- Wheel body of a classroom robot; pushed on and pulled off by hand.
- Datum: wheel axis; z = 0 is the middle of the tread, +z outward.
- Shaft: 5.4 across with flats 3.7 apart and 0.6 degrees of taper on its round sides, 8 long, from a shoulder at z = -19.
- Rubber tyre, 65 outside, stretched on: two beads 2.4 wide, 20.6 inner radius when free, outer faces at z = ±11. They must not creep inward. The sidewalls step over a flange of 23.6 radius.
- Bolt heads stand inboard, up to z = -14.6, at 22 from the axis.
- Loads: 3.9 N on the tread; 0.225 N m when blocked.
- 40,000 a year.

The tyre decides the outside: a seat of 21.2 radius, which stretches the beads by 3%, between flanges of 23.6. Humps 0.8 high behind the beads keep them against the flanges. These undercuts need two slides in the mould. Flange edges are rounded to 0.5 where the rubber bends over them.

The shaft's shoulder lies 19 mm inboard, so a slim hub, 8.2 across, runs back to it while the barrel stops at z = -12.8, 1.8 mm short of the bolt heads. Five spokes near the outer face join hub and barrel, each backed by a rib 1.4 thick and 13 deep that stiffens it without a thick section.

The socket has 0.05 mm of play, and four small ribs stand 0.05 tight on the shaft's flats. They crush on first fitting and should hold with about 50 N, still to be tested. ABS is tough enough for repeated fitting.

The part in build123d (millimetres):

```python
"""Rim."""

from math import cos, radians, sin, tan
from build123d import *

DRAFT = 0.75  # degrees, on moulded walls
LEAD_IN = 0.3  # chamfer on bores and shaft ends
BEAD_W = 2.4
HUMP_W = 1.4
HUMP_H = 0.8
RIM_R, RIM_HALF, RIM_FLANGE, RIM_SEAT_R, FLANGE_RAKE = 23.6, 12.8, 1.8, 21.2, 0.2
FLANGE_EDGE_R = 0.5  # on the flange, and in the tyre's step for it
RIM_LIP_R, RIM_WELL_R, RIM_WAIST_R, RIM_MOUTH_R, RIM_MOUTH_STEP = 21.3, 20.2, 19.2, 19.7, 0.5
SPOKES, SPOKE_FACE, SPOKE_BACK, SPOKE_DRAFT = 5, 11.5, 9.3, 6
SPOKE_ROOT_W, SPOKE_TIP_W, SPOKE_VALLEY = 10.6, 5.8, 2.2  # width at the dish and at the well, and the radius between two
DISH_R, DISH_FLOOR_R, DISH_DEPTH, DISH_WALL, DISH_BLEND = 8.2, 7, 2, 1.8, 1.5
CAP_R, CAP_H, STUD_CIRCLE_R, STUD_D, STUD_H = 4.4, 1.6, 5.8, 1.7, 1.2
RIB_W, RIB_DEPTH = 1.4, 13  # behind each spoke
HUB_D, HUB_END, HUB_CORE_D, HUB_PLAY = 8.2, 19, 2.9, 0.05
CRUSH, CRUSH_RIB_R, CRUSH_RIB_PITCH = 0.05, 0.4, 2  # two ribs on each flat of the socket keep the wheel on with about 50 N
SHAFT_D = 5.4
SHAFT_FLATS = 3.7
SHAFT_SHOULDER = 10.4
SHAFT_END = 18.4
SHAFT_DRAFT = 0.6  # on the round beside the flats, and in the wheel's socket


def polar(radius, angle):
    return Vector(radius * cos(radians(angle)), radius * sin(radians(angle)))


def turned(points):
    """A body of revolution about z through (radius, z) points."""
    with BuildPart() as body:
        with BuildSketch(Plane.XZ):
            Polygon(*points, align=None)
        revolve(axis=Axis.Z)
    return body.part


def drafted_post(d, foot, tip):
    """A round boss or core pin, d across at its tip and wider at its foot."""
    return turned([(0, foot), (d / 2 + abs(tip - foot) * tan(radians(DRAFT)), foot), (d / 2, tip), (0, tip)])


def two_flats(d, flats):
    with BuildSketch() as section:
        Circle(d / 2)
        Rectangle(d, flats, mode=Mode.INTERSECT)
    return section.sketch


def spoke_star():
    """Five tapered spokes, one of them along +y."""
    taper = (SPOKE_ROOT_W - SPOKE_TIP_W) / 2 / (RIM_WELL_R - DISH_FLOOR_R)
    end, half_step = RIM_WELL_R + 0.7, 180 / SPOKES
    end_half = SPOKE_TIP_W / 2 - 0.7 * taper
    valley = (SPOKE_ROOT_W / 2 + DISH_FLOOR_R * taper) / (sin(radians(half_step)) + taper * cos(radians(half_step)))
    corners = []
    for k in range(SPOKES):
        angle = 90 + k * 2 * half_step
        corners += [polar(end, angle) + polar(end_half, angle - 90), polar(end, angle) + polar(end_half, angle + 90), polar(valley, angle + half_step)]
    with BuildSketch(Plane.XY.offset(SPOKE_BACK)) as star:
        Polygon(*corners, align=None)
        fillet(star.vertices().sort_by_distance((0, 0, 0))[:SPOKES], SPOKE_VALLEY)
    return star.sketch


def hub_socket():
    """The room for the TT gearmotor's shaft, 5.4 with two flats, and the core above it."""
    depth = SHAFT_END - SHAFT_SHOULDER + 0.3
    mouth, floor = -HUB_END, depth - HUB_END
    with BuildPart() as socket:
        r = (SHAFT_D + HUB_PLAY) / 2
        add(turned([(0, mouth), (r, mouth), (r - depth * tan(radians(SHAFT_DRAFT)), floor), (0, floor)]))
        Box(2 * SHAFT_D, SHAFT_FLATS + HUB_PLAY, 2 * HUB_END, mode=Mode.INTERSECT)
        with GridLocations(CRUSH_RIB_PITCH, SHAFT_FLATS + 2 * (CRUSH_RIB_R - CRUSH), 2, 2):
            add(turned([(0, mouth), (CRUSH_RIB_R / 2, mouth), (CRUSH_RIB_R, mouth + 2), (CRUSH_RIB_R, floor), (0, floor)]), mode=Mode.SUBTRACT)
        extrude(Plane.XY.offset(mouth) * two_flats(SHAFT_D + 2 * LEAD_IN, SHAFT_FLATS + 2 * LEAD_IN), LEAD_IN + 0.1, taper=45)
        add(drafted_post(HUB_CORE_D, floor, SPOKE_BACK))
    return socket.part


flange, floor = RIM_HALF - RIM_FLANGE, SPOKE_FACE - DISH_DEPTH
with BuildPart() as rib:
    with BuildSketch(Plane.XY.offset(-SPOKE_BACK)), Locations((HUB_D / 2 - 1, 0)):
        Rectangle(RIM_WELL_R + 1.4 - HUB_D / 2, RIB_W, align=(Align.MIN, Align.CENTER))
    extrude(amount=RIB_DEPTH, taper=DRAFT)
    mirror(about=Plane.XY, mode=Mode.REPLACE)
with BuildPart() as stud:
    add(drafted_post(STUD_D, floor, floor + STUD_H))
    fillet(stud.edges().group_by(Axis.Z)[-1], 0.6)
with BuildPart() as cap:
    add(drafted_post(2 * CAP_R, floor, floor + CAP_H))
    fillet(cap.edges().group_by(Axis.Z)[-1], 0.7)
with BuildPart() as dish:
    with BuildSketch(Plane.XZ) as section:
        Polygon((0, floor), (DISH_FLOOR_R, floor), (DISH_R, SPOKE_FACE), (DISH_R + DISH_BLEND, SPOKE_FACE), (0, RIM_HALF), align=None)
        fillet(section.vertices().sort_by_distance((DISH_R, SPOKE_FACE, 0))[0], DISH_BLEND)
        fillet(section.vertices().sort_by_distance((DISH_FLOOR_R, floor, 0))[0], DISH_BLEND / 3)
    revolve(axis=Axis.Z)
with BuildPart() as rim:
    extrude(spoke_star(), SPOKE_FACE - SPOKE_BACK)
    draft(rim.faces().filter_by(Plane.XY, reverse=True), Plane.XY.offset(SPOKE_BACK), SPOKE_DRAFT)
    fillet(rim.edges().group_by(Axis.Z)[-1], 0.5)
    with BuildSketch(Plane.XZ) as barrel:
        Polygon(
            (RIM_WAIST_R, SPOKE_BACK), (RIM_MOUTH_R, RIM_MOUTH_STEP - RIM_HALF), (RIM_LIP_R - RIM_MOUTH_STEP, RIM_MOUTH_STEP - RIM_HALF), (RIM_LIP_R, -RIM_HALF),
            (RIM_R, -RIM_HALF), (RIM_R, -flange - FLANGE_RAKE), (RIM_SEAT_R, -flange), (RIM_SEAT_R, flange),
            (RIM_R, flange + FLANGE_RAKE), (RIM_R, RIM_HALF), (RIM_LIP_R, RIM_HALF), (RIM_WELL_R, SPOKE_FACE + 0.3), (RIM_WELL_R - 0.1, SPOKE_BACK + 1.2), align=None)
        fillet(barrel.vertices().group_by(Axis.Y)[0] + barrel.vertices().group_by(Axis.Y)[-1], 0.8)
        fillet([barrel.vertices().sort_by_distance((RIM_R, hand * flange, 0))[0] for hand in (-1, 1)], FLANGE_EDGE_R)
        hump = flange - BEAD_W - 0.1
        for hand in (-1, 1):  # humps keep the tyre's beads against the flanges
            corners = [(RIM_SEAT_R, hump), (RIM_SEAT_R + HUMP_H, hump - 0.2), (RIM_SEAT_R + HUMP_H, hump - HUMP_W + 0.2), (RIM_SEAT_R, hump - HUMP_W)]
            Polygon(*[(r, hand * z) for r, z in corners[::-hand]], align=None)
    revolve(axis=Axis.Z)
    add(turned([(0, floor - DISH_WALL), (DISH_FLOOR_R + 0.6, floor - DISH_WALL), (DISH_R + 0.6, SPOKE_BACK), (0, SPOKE_BACK)]))
    add(drafted_post(HUB_D, floor - DISH_WALL, -HUB_END))
    with PolarLocations(0, SPOKES, start_angle=90):
        add(rib.part)
    add(dish.part, mode=Mode.SUBTRACT)
    add(cap.part)
    with PolarLocations(STUD_CIRCLE_R, SPOKES, start_angle=90):
        add(stud.part)
    add(hub_socket(), mode=Mode.SUBTRACT)

result = rim.part
```
